A small infrared turret on a toy drone's roof looks for obstacles. This is its upper half. Datum: centre of the turret, z 0 at the split; millimetres.

- Lower half: oval, 35 along y and 27.4 along x, with half of each emitter's opening. At both sides its openings stand out as boxes 6.6 wide, to x ±17.2, with a Ø5.4 collar to ±17.8.
- Four emitters: Ø3, axes at z 0, pointing along ±x and ±y, flanges 11.4 from the centre.
- Receiver: flange Ø5.8 from z 1.1 to 2.1, then a round lens Ø5 up to z 9.7. At least 2.5 of the lens must stand clear.
- Sensor board: top at z −1.3, to be held down. Two 1.4 screws come up through it at (7.3, 5) and (−7.3, −5), reaching z 1.85.
- No emitter light may reach the receiver inside.
- 100,000 a year.

The emitters' axes lie in the split, so each opening is half in this part. The Ø3.1 bores then leave the mould without slides. Those ahead and astern are countersunk, and saddles inside support the emitters.

The saddles ahead and astern are each two ribs, 0.7 mm thick at the split and 0.8 mm at the roof, which start 12.45 and 14.35 mm from the centre. Solid blocks 5.5 mm wide would be about 3.6 mm thick between bore and skin, three times the wall, and would sink and hold voids.

The cap is moulded ABS with 1.2 mm walls. Its sides rise 3.2 mm and then slope in to a roof at z 6.8, which leaves 2.9 mm of lens showing.

Stray light is the main risk. A sleeve, Ø8.2 outside, about 1 mm thick round the flange and 1.5 mm above it, runs from the roof down onto the board and surrounds the receiver. The roof's hole is Ø5.15, so the lens fits closely and the flange cannot pass. The sleeve's shape alone does not keep the light out: bare glass-epoxy board passes infrared, and so does ABS without carbon black. The cap's ABS is therefore coloured with carbon black. The sensor board's designer is asked for copper on the board's top across the sleeve's whole Ø8.2, save for a narrow gap round each of the receiver's live legs, which the copper would short, and for epoxy filled with carbon black over those gaps. The outer legs stand 2.54 mm from the centre in Ø0.9 holes, so with a gap of 0.2 mm the epoxy reaches at least 3.2 mm, and the sleeve's bore ends at 3.1 mm. A 0.5 mm chamfer inside the sleeve's foot keeps the epoxy from lifting it.

Two Ø3 bosses also reach down to the board. The screws pull them onto it, which joins the halves and clamps the board in one step. Their pilot holes run on to z 5.6, far past the screws, and leave only the roof's own 1.2 mm. Holes that stopped at z 3.4 would leave 2.2 mm of solid boss, which would sink the roof above it.

The part in CadQuery (millimetres):

```python
"""Turret cap. Heights are above the floor: the split, z 0 in the brief, lies at z 62.3 here."""

import math
import cadquery as cq

BOX_WALL = 1.2
DRAFT = 1.0
RIB_DRAFT = 0.6
SMALL_PILOT = 1.1
SMALL_BOSS = 3.0
TURRET_LENGTH = 35
TURRET_WIDTH = 27.4
TURRET_CONE = 4.9
TURRET_SPLIT = 62.3
TURRET_EDGE = 65.5
TURRET_TOP = 69.1
HEIGHT = 72
PORT_BOX = 6.6
PORT_X = 17.2
PORT_BORE = 3.1
RECEIVER_D, RECEIVER_FLANGE, RECEIVER_HEIGHT, BAFFLE_D = 5, 5.8, 8.6, 8.2  # the receiver's own lens is the turret's dome
EMITTER_R = 11.4
SADDLE_RIB = 0.7  # at the split; draft brings it to 0.8 at the roof
SENSOR_Z = 60.2
THIN_BOARD = 0.8
CAP_SCREWS = [(7.3, 5), (-7.3, -5)]


def lean(height, draft=DRAFT):
    return abs(height) * math.tan(math.radians(draft))


def pin(at, z0, z1, d, draft=RIB_DRAFT):
    """A round boss or core pin that narrows from z0 to z1."""
    cone = cq.Solid.makeCone(
        d / 2, d / 2 - lean(z1 - z0, draft), abs(z1 - z0), cq.Vector(*at, z0), cq.Vector(0, 0, z1 - z0)
    )
    return cq.Workplane(obj=cone)


RECEIVER_Z = HEIGHT - RECEIVER_HEIGHT


def turret_body(levels):
    """A solid on the turret's plan, through levels (z, how far in)."""
    plans = [
        cq.Workplane("XY", origin=(0, 0, z)).slot2D(TURRET_LENGTH - 2 * by, TURRET_WIDTH - 2 * by, 90).val()
        for z, by in levels
    ]
    return cq.Workplane(obj=cq.Solid.makeLoft(plans, True))


def saddle(start, width, draft):
    """A block across the x axis that widens from the split upward."""
    height, length = 7, 5.5
    grow = 2 * lean(height, draft)
    return (
        cq.Workplane("XY", origin=(start + width / 2, 0, TURRET_SPLIT))
        .rect(width, length)
        .workplane(offset=height)
        .rect(width + grow, length + grow)
        .loft(ruled=True)
    )


def turret_ports():
    """The bores of the four emitters; those ahead and astern are countersunk."""
    mouth = TURRET_LENGTH / 2 + 0.1
    sides = cq.Workplane("YZ", origin=(0, 0, TURRET_SPLIT)).circle(PORT_BORE / 2).extrude(40, both=True)
    ahead = (
        cq.Workplane("XY", origin=(0, 0, TURRET_SPLIT))
        .polyline([
            (0, EMITTER_R),
            (PORT_BORE / 2, EMITTER_R),
            (PORT_BORE / 2, mouth - 0.9),
            (3, mouth),
            (3, 40),
            (0, 40),
        ])
        .close()
        .revolve(360, (0, 0, 0), (0, 1, 0))
    )
    return [sides, ahead, ahead.rotate((0, 0, 0), (0, 0, 1), 180)]


def turret_half(levels, room):
    """The cap from the split outward: its outer and inner levels (z, how far in), with half of each of the four ports."""
    half = PORT_BOX / 2
    outside = turret_body(levels)

    box = [(half, 0), (half - 0.1, half - 0.8), (half - 0.9, half),
           (0.9 - half, half), (0.1 - half, half - 0.8), (-half, 0)]
    ends = [
        cq.Wire.makePolygon(
            [cq.Vector(end * (PORT_X - lean(z)), y, TURRET_SPLIT + z) for y, z in box], close=True
        )
        for end in (-1, 1)
    ]
    port_box = cq.Workplane(obj=cq.Solid.makeLoft(ends, True))

    r = (PORT_BOX - 1.2) / 2
    collar = (
        cq.Workplane("YZ", origin=(-PORT_X - 0.6, 0, TURRET_SPLIT))
        .moveTo(-r, 0)
        .threePointArc((0, r), (r, 0))
        .close()
        .extrude(2 * (PORT_X + 0.6))
    )
    body = outside.union(port_box).union(collar).cut(turret_body(room))

    for angle in (0, 180):  # saddles of the emitters at the sides
        start = EMITTER_R + 1.05
        block = saddle(start, 13.7 - start, DRAFT).rotate((0, 0, 0), (0, 0, 1), angle)
        body = body.union(block.intersect(outside))
    lowered = outside.translate((0, 0, -0.5))
    for angle in (90, 270):  # those ahead and astern are two ribs each, which end within the wall; a block would sink
        for start in (EMITTER_R + 1.05, EMITTER_R + 2.95):
            rib = saddle(start, SADDLE_RIB, RIB_DRAFT).rotate((0, 0, 0), (0, 0, 1), angle)
            body = body.union(rib.intersect(lowered))

    for port in turret_ports():
        body = body.cut(port)
    return body


roof, side = TURRET_TOP - BOX_WALL, lean(TURRET_EDGE - TURRET_SPLIT)
board_top = SENSOR_Z + THIN_BOARD

cap = turret_half(
    [(TURRET_SPLIT, 0), (TURRET_EDGE, side), (TURRET_TOP, TURRET_CONE)],
    [(TURRET_SPLIT - 3, BOX_WALL - lean(3)), (TURRET_EDGE - 0.6, BOX_WALL + side), (roof, TURRET_CONE + 0.45)],
)

# sleeve that stands on the board and, in ABS with carbon black, shuts the emitters' light out of the receiver, and the bosses that clamp the board
cap = cap.union(pin((0, 0), board_top, roof + 0.5, BAFFLE_D, -RIB_DRAFT))
cap = cap.cut(pin((0, 0), RECEIVER_Z + 1.2, SENSOR_Z, RECEIVER_FLANGE + 0.3, -RIB_DRAFT))
cap = cap.cut(pin((0, 0), board_top, board_top + 0.6, 7.2, 45))  # chamfer that clears the epoxy round the receiver's legs
for at in CAP_SCREWS:
    cap = cap.union(pin(at, board_top, roof + 0.2, SMALL_BOSS, -RIB_DRAFT))
cap = cap.cut(
    cq.Workplane("XY", origin=(0, 0, SENSOR_Z))
    .pushPoints(CAP_SCREWS)
    .circle(SMALL_PILOT / 2)
    .extrude(roof - SENSOR_Z)
)  # up to the roof, which would sink over a solid boss
cap = cap.cut(pin((0, 0), TURRET_TOP, RECEIVER_Z, RECEIVER_D + 0.15, -RIB_DRAFT))

result = cap
```
